Turning a cabinet door's handle drives three tabs of a lock rod down behind three catches on the frame, which hold the door against its foam seal; the catch is the part wanted, 1500 a year. From an M6 thread in the frame's flat gutter floor, a tab 5 mm thick and 12 mm high moves from 47 down to 23 mm above the thread, its pulling face 11.5 mm out from the floor, and reaches from the left to 5.5 mm past the thread's axis; a roller of 10 mm diameter, 9 mm long on a 4 mm pin, must be held 35.5 mm up and 16.6 mm out to lead the tab in. There is room for 8.5 mm to either side of the axis and 25 mm out from the floor, in a place outside the seal that gets damp.

The catch needs a hook for the tab, a seat for the roller and a foot for one screw, all within 17 mm of width. At 1500 a year I mill it from aluminium flat bar, which cuts fast, and powder coat it. 

The foot is 4 mm thick with a 6.6 mm hole. From it an arm carries a finger 10 mm thick, and the slot behind the finger is 7.6 mm wide for the 5 mm tab, so a door pressed up to 2.5 mm too far in still locks.

The roller's seat starts 30 mm above the screw, while the locked tab lies between 17 and 29 mm. The roller is thus meant to ease the tab in, while the lasting pull of the seal rests on the solid finger. Beside the roller a cheek 4 mm thick remains, into which the pin is pressed. The tab also crosses 2.5 mm of this cheek. Were the cheek flush with the roller at its back and top, its corner, rounded to 4.8 mm, would stand up to 0.08 mm proud, and powder coat would add to that: the tab would scrape over the cheek instead of rolling in. So the cheek's back and top lie 4.5 mm from the pin's axis, 0.5 mm inside the roller. Under roller and cheek alike, the finger slopes away from the tab between 29 and 30 mm, so that the tab's lower edge doesn't catch there as it comes off the roller. The slope runs into the cheek in a curve of 3.2 mm, like the corners of the slot, so the same cutter mills both. The roller's top lies at 40.5 mm, 0.5 mm below the raised tab, so the unlocked door swings free.

The part in OpenSCAD (millimetres):

```openscad
// Keeper. About its screw; a tab of the lock rod runs over the roller and down behind its finger.
// z points up from the screw's axis; the gutter floor lies at y = 20, and out from it is toward -y.

$fn = 96;
eps = 0.01;

SHEET = 1.5;
M6_CLEAR = 6.6;
GUTTER_Y = 20;
PRESS = 0.03;
SEAL_GAP = 5;
STIFFENER_H = 15;
BUSH_L = STIFFENER_H - SHEET;
KEEPER_XS = [-6, 7];
KEEPER_FOOT = 4;
KEEPER_TAB = 23;
ROLLER_D = 10;
ROLLER_L = 9;
ROLLER_Z = 35.5;
ROLLER_PIN = 4;
CHEEK_INSET = 0.5;  // the cheek lies so far inside the roller, clear of the tab
ROD_Y = BUSH_L - SEAL_GAP;
ROLLER_AT = [ROD_Y - 0.1 - ROLLER_D / 2, ROLLER_Z];
ROLLER_X = KEEPER_XS[0] + ROLLER_L;

function direction(from, to) =
    let (d = [to.x - from.x, to.y - from.y]) d / norm(d);

// The arc that rounds corner p, between its neighbours a and b.
function arc(a, p, b) =
    let (
        r = p[2],
        u = direction(p, a),
        v = direction(p, b),
        half = acos(u * v) / 2,
        centre = [p.x, p.y] + (u + v) / norm(u + v) * r / sin(half),
        start = [p.x, p.y] + u * r / tan(half) - centre,
        angle = atan2(start.y, start.x),
        sweep = -sign(cross(u, v)) * (180 - 2 * half),
        n = ceil($fn * abs(sweep) / 360)
    )
    [for (i = [0:n]) centre + r * [cos(angle + sweep * i / n), sin(angle + sweep * i / n)]];

// A polygon; a third number rounds that corner.
module outline(points) {
    n = len(points);
    polygon([
        for (i = [0:n - 1])
            each len(points[i]) == 3
                ? arc(points[(i + n - 1) % n], points[i], points[(i + 1) % n])
                : [points[i]]
    ]);
}

// Extrudes a (y, z) profile along x over span.
module pad_x(span) {
    translate([span[0], 0, 0])
        rotate([90, 0, 90])
            linear_extrude(span[1] - span[0])
                children();
}

module keeper_outline() {
    seat = GUTTER_Y - KEEPER_FOOT;
    hook = ROLLER_AT[0] + ROLLER_D / 2;
    r = 3.2;
    root = KEEPER_TAB - 9;
    edge = ROLLER_Z - (ROLLER_D + 1) / 2;  // end of the finger, under the roller
    cheek = ROLLER_D / 2 - CHEEK_INSET;  // from the pin's axis to the cheek's back and top
    back = ROLLER_AT[0] + cheek;
    top = ROLLER_Z + cheek;
    face = hook - ROLLER_D;
    outline([
        [GUTTER_Y, -8], [GUTTER_Y, ROLLER_Z], [seat, ROLLER_Z], [seat, root, r],
        [hook, root, r], [hook, edge - 1], [back, edge, r],  // leads the tab onto the finger
        [back, top, cheek], [face, top, cheek], [face, root - 6, 2],
        [seat, root - 5, r], [seat, -8]
    ]);
}

difference() {
    pad_x(KEEPER_XS) keeper_outline();

    // roller pocket
    pad_x([KEEPER_XS[0] - eps, ROLLER_X])
        translate(ROLLER_AT) square(ROLLER_D + 1, center = true);

    // roller pin
    pad_x([KEEPER_XS[0] - eps, KEEPER_XS[1] + eps])
        translate(ROLLER_AT) circle(d = ROLLER_PIN - PRESS);

    // screw
    translate([0, GUTTER_Y - KEEPER_FOOT - eps, 0])
        rotate([-90, 0, 0])
            cylinder(d = M6_CLEAR, h = KEEPER_FOOT + 2 * eps);
}
```
